- The upright shaft on which a camera head turns endlessly; leads pass through it.
- Datum: the head housing's underside, on the axis; heights are negative downward.
- Housing: a 24 mm bore in its floor, and three M4 threads on a 30 mm radius at 0 and ±55 degrees from −x. The other half of the housing comes off for service.
- Seal from −16 to −9; its lip runs on 48 mm, at −13.5. The seal's fixed cap, 86 mm across, ends at −9 too.
- Two 6008 bearings (40 mm bore): −33 to −18 and −56 to −41. Loose spacers lie between and below them.
- Worm wheel, 30 mm bore, −91 to −64, with a 4 × 4 × 14 key on +x; 3.5 N m. A nut M30 × 1.5 below it clamps the whole stack.
- Room ends at −105. Two leads of 4 mm pass side by side, and a 14 mm rubber sleeve plugs into the lower end.
- Side push: 200 N, 74 mm above the datum. Rain reaches the seal.
- 50 a year.

Bearings, seal and wheel must share one axis, so the spindle is one turned piece. It steps down from the top, 74, 48, 40 and 30 mm, so everything slides on from below and one nut clamps it against the shoulder over the upper bearing. Stainless 303 keeps the seal's track from rusting and turns well.

The seal's lip has to pass the edge of that shoulder. A seal on 48 mm needs a bevel that starts at about 44.5 mm; with a small one from 47 mm, the edge could catch the lip and let rain in. So the bevel starts at 44.6 mm and reaches 48 mm over a length of 3 mm; that still leaves the bearing its shoulder, 2.3 mm wide. The bevel ends at −15, 1.5 mm below the line on which the lip runs.

The 14 mm bore passes both leads and grips the sleeve. The push bends the shaft at the upper bearing with 200 × 0.1 = 20 N m, only 3 MPa in a 40 mm journal. The keyseat is 2.5 mm deep and leaves 5.5 mm of wall.

The flange is 8 mm thick, with a 4 mm high pilot that centres the housing. Its three M4 screws are countersunk from below, clear of the seal's cap. They all lie on one side so that the other housing half comes off. That makes this the weakest joint: the push loads the worst screw with about 350 N.

CAD program (CadQuery, mm):

```python
"""Pan spindle."""

from math import cos, radians, sin
import cadquery as cq

CLEAR = {2: 2.4, 3: 3.4, 4: 4.5, 5: 5.5, 6: 6.6, 8: 9}  # ISO 273 clearance holes
SUNK_HEAD = {3: (6.72, 2), 4: (8.96, 2.5), 5: (11.2, 3)}  # ISO 10642: head, key
BEARINGS = {"626": (6, 19, 6, 10.2), "6004": (20, 42, 12, 27), "6008": (40, 68, 15, 49), "6203": (17, 40, 12, 24.4)}  # bore, outside, width, inner ring
WHEEL_BORE = 30
WHEEL_HUB = (46, 22)
KEY = (4, 14, 2.5)
PAN_WHEEL_Z = 690
PAN_BEARING_Z = (720, 743)
SPINDLE_Z, SPINDLE_FLANGE, SPINDLE_PCD, SPINDLE_BORE, SPINDLE_PILOT = (675, 768, 776), 74, 60, 14, 24


def polar(r, angle):
    return r * cos(radians(angle)), r * sin(radians(angle))


PAN_BEARING_TOP = PAN_BEARING_Z[1] + BEARINGS["6008"][2]
PAN_HUB_TOP = PAN_WHEEL_Z + WHEEL_HUB[1]
SPINDLE_PROFILE = [(r, z - SPINDLE_Z[2]) for r, z in [
    (SPINDLE_BORE / 2, SPINDLE_Z[0]), (14, SPINDLE_Z[0]), (15, SPINDLE_Z[0] + 1), (15, PAN_HUB_TOP + 1), (19.5, PAN_HUB_TOP + 1), (20, PAN_HUB_TOP + 2), (20, PAN_BEARING_TOP),
    (22.3, PAN_BEARING_TOP), (24, PAN_BEARING_TOP + 3), (24, SPINDLE_Z[1]), (SPINDLE_FLANGE / 2 - 0.5, SPINDLE_Z[1]), (SPINDLE_FLANGE / 2, SPINDLE_Z[1] + 0.5),  # the bevel leads the seal's lip onto its track
    (SPINDLE_FLANGE / 2, SPINDLE_Z[2] - 0.5), (SPINDLE_FLANGE / 2 - 0.5, SPINDLE_Z[2]), (SPINDLE_PILOT / 2 - 0.05, SPINDLE_Z[2]), (SPINDLE_PILOT / 2 - 0.05, SPINDLE_Z[2] + 3.5),
    (SPINDLE_PILOT / 2 - 0.55, SPINDLE_Z[2] + 4), (SPINDLE_BORE / 2 + 1, SPINDLE_Z[2] + 4), (SPINDLE_BORE / 2, SPINDLE_Z[2] + 3)]]
SPINDLE_SCREWS = [polar(SPINDLE_PCD / 2, angle) for angle in (-55, 0, 55)]  # all in one half of the housing, so that the other comes off; the holes are cut mirrored, on -x
WHEEL_KEY = 8  # the key's middle, so far above the middle of the wheel's teeth


def keyseat(radius, z):
    return cq.Workplane("YZ", origin=(radius - KEY[2], 0, z)).slot2D(KEY[1], KEY[0], 90).extrude(KEY[2] + 1)


def make_pan_spindle():
    """z = 0 is the face under the turning housing. The lower end is M30 x 1.5."""
    under = SPINDLE_Z[1] - SPINDLE_Z[2]
    flange_underside = cq.Plane(origin=(0, 0, under), xDir=(1, 0, 0), normal=(0, 0, -1))
    return (
        cq.Workplane("XZ")
        .polyline(SPINDLE_PROFILE)
        .close()
        .revolve(360, (0, 0), (0, 1))
        .cut(keyseat(WHEEL_BORE / 2, PAN_WHEEL_Z + WHEEL_KEY - SPINDLE_Z[2]))
        .copyWorkplane(cq.Workplane(flange_underside))
        .pushPoints([(-x, y) for x, y in SPINDLE_SCREWS])
        .cskHole(CLEAR[4], SUNK_HEAD[4][0], 90, depth=-under)
    )


result = make_pan_spindle()
```
